Behind an upright motor, a gearbox and the plate above it need a second support, so that the motor's housing does not take all the bending.

The gearbox's top and the plate's underside are flat, parallel and 72 mm apart; the motor housing sets the same distance. Two M8 screws come down through the plate, 60 mm apart across the robot, and thread into the gearbox. The gearbox is 84 mm wide, and the part should not stand out beyond it. In front, a breather ends 26 mm from the line of the screws. Behind it, the gearbox's top runs on for 34 mm.

Weight of the load and wheel pull together press on the support with up to about 8.5 kN; in the other direction they pull with up to 6 kN. Indoors, eight a year.

Stiffness comes from a broad foot, so the part uses the full 84 mm width and is 24 mm deep. That leaves 14 mm to the breather.

It is one block of 6061-T6. The outline and a window are milled through plate, then two 9 mm holes are drilled down its height. The 72 mm height must match the motor housing, or the plate above would be bent when the screws are tightened.

The middle carries little, since both screws stand at the sides. A 32 × 40 mm window with 7 mm corners takes out about 80 g. It leaves two legs 26 mm wide, with 9.5 mm between each hole and the window. Less the holes, they have 2 × 17 × 24 = 816 mm², so 8.5 kN gives about 10 MPa.

The pull goes through the screws: 6,000 / (2 × 36.6) = 82 MPa.

The model, in FreeCAD:

```python
"""Post. z = 0 is at half the gearbox's height, 68 mm below the post's foot; y = 0 is the line of the screws."""

import FreeCAD as App
import Part
from FreeCAD import Vector

CLEARANCE = {3: 3.4, 4: 4.5, 5: 5.5, 6: 6.6, 8: 9, 10: 11}
FOOT_Z = 140
GEAR_W = 84
GEAR_H = 136
POST_Y, POST_T, POST_PITCH, POST_WINDOW = 34, 24, 60, (32, 40, 7)
POST_SCREWS = [(POST_PITCH / 2, POST_Y), (-POST_PITCH / 2, POST_Y)]

height = FOOT_Z - GEAR_H / 2
post = Part.makeBox(GEAR_W, POST_T, height, Vector(-GEAR_W / 2, -POST_T / 2, GEAR_H / 2))

window_w, window_h, window_r = POST_WINDOW
window_z = (GEAR_H / 2 + FOOT_Z) / 2
window = Part.makeBox(window_w, POST_T, window_h, Vector(-window_w / 2, -POST_T / 2, window_z - window_h / 2))
window = window.makeFillet(window_r, [e for e in window.Edges if e.BoundBox.YLength > POST_T / 2])

screws = [Part.makeCylinder(CLEARANCE[8] / 2, height, Vector(x, 0, GEAR_H / 2)) for x, _ in POST_SCREWS]

result = post.cut([window] + screws)
Part.show(result)
```
